The winding of a small 12 V fan motor must be kept off its steel core, with one of these on each face, so 400,000 a year. Take the core's face as z = 0: four arms 4 mm wide run from an 8 mm radius yoke to pole shoes at 13.5 mm radius, the core is 5 mm thick with an 11.2 mm bore on a plastic tube whose key reaches 6.2 mm from the axis, and each arm gets a coil between radii 8.4 and 12.4 mm, 2 mm deep. On one side a circuit board with a 12.6 mm hole must rest at z = 5.5, joined by 1 mm terminal pins, knurled to 1.2 mm over the crests, at a radius of 9.2 mm, midway between arms; on the other the room ends at z = 6.2, a magnet turns at a radius of 15.9 mm, and the material must be UL 94 V-0.

One moulding in glass-filled V-0 PBT serves both faces, which saves a mould. A 0.8 mm plate covers the yoke and arms, and flaps of the same thickness run 2.4 mm down the arms' flanks. Two insulators thus nearly meet at mid-thickness, with 0.2 mm between them so that they can't hold each other off the core.

Curved guards at 14 mm radius stand 2.8 mm high, level with the coil, and stop turns from sliding toward the magnet. A collar 5.5 mm high sets the board's distance; its end is wider than the board's hole and rests on the rim.

Four bosses between the arms have 0.99 mm holes that grip the terminal pins. All walls lie along the mould's opening direction, so it needs no slides.

The part in CadQuery (millimetres):

```python
"""Insulator. Covers one face and half the flanks of the pole arms; its collar stands on the board."""

from math import cos, radians, sin, tan
import cadquery as cq

DRAFT = 1
POLES, SHEETS, SHEET_T, CORE_Z = 4, 10, 0.5, 9.5  # CORE_Z, like BOARD_Z below, is measured from the back of the fan's frame
YOKE_R = 8
ARM_W = 4
SHOE_R = 13.5
CORE_H, CORE_PLAY = SHEETS * SHEET_T, 0.2
LINER_T, LINER_BORE, GUARD_H, GUARD_ARC = 0.8, 12.5, 2.8, 50
COIL_X = 8.4
COIL_L = 4
PIN_D = 1
PIN_TIGHT = 0.01
PIN_R = 9.2
BOARD_T = 1
BOARD_Z = 3


def lean(height, angle=DRAFT):
    return height * tan(radians(angle))


def polar(radius, angle):
    return radius * cos(radians(angle)), radius * sin(radians(angle))


LINER_W = ARM_W + CORE_PLAY + 2 * LINER_T

collar, bore = CORE_Z - BOARD_Z - BOARD_T, LINER_BORE / 2

guard = (
    cq.Workplane("XY")
    .moveTo(*polar(SHOE_R + 1, -GUARD_ARC / 2))
    .threePointArc((SHOE_R + 1, 0), polar(SHOE_R + 1, GUARD_ARC / 2))
    .tangentArcPoint(polar(SHOE_R, GUARD_ARC / 2), relative=False)
    .threePointArc((SHOE_R, 0), polar(SHOE_R, -GUARD_ARC / 2))
    .tangentArcPoint(polar(SHOE_R + 1, -GUARD_ARC / 2), relative=False)
    .close()
    .extrude(GUARD_H)
)
flanks = (
    cq.Workplane("XY", origin=(COIL_X + COIL_L / 2, 0, 0))
    .rarray(1, LINER_W - LINER_T, 1, 2)
    .rect(COIL_L + 0.4, LINER_T)
    .extrude(0.1 - CORE_H / 2)
)
arm = (
    cq.Workplane("XY")
    .box(SHOE_R + 0.4, LINER_W, LINER_T, centered=(False, True, False))
    .union(guard)
    .union(flanks)
)

part = cq.Workplane("XY").circle(YOKE_R + 0.2).extrude(LINER_T)
for i in range(POLES):
    part = part.union(arm.rotate((0, 0, 0), (0, 0, 1), i * 360 / POLES))

pins = cq.Workplane("XY").polarArray(PIN_R, 45, 360, POLES)
result = (
    part.union(pins.circle(PIN_D / 2 + 0.9).extrude(GUARD_H))
    .union(cq.Workplane(obj=cq.Solid.makeCone(bore + 1 + lean(collar), bore + 1, collar)))
    .cut(cq.Workplane(obj=cq.Solid.makeCone(bore, bore + lean(collar), collar)))
    .cut(pins.circle((PIN_D - PIN_TIGHT) / 2).extrude(GUARD_H, combine=False))
)
```
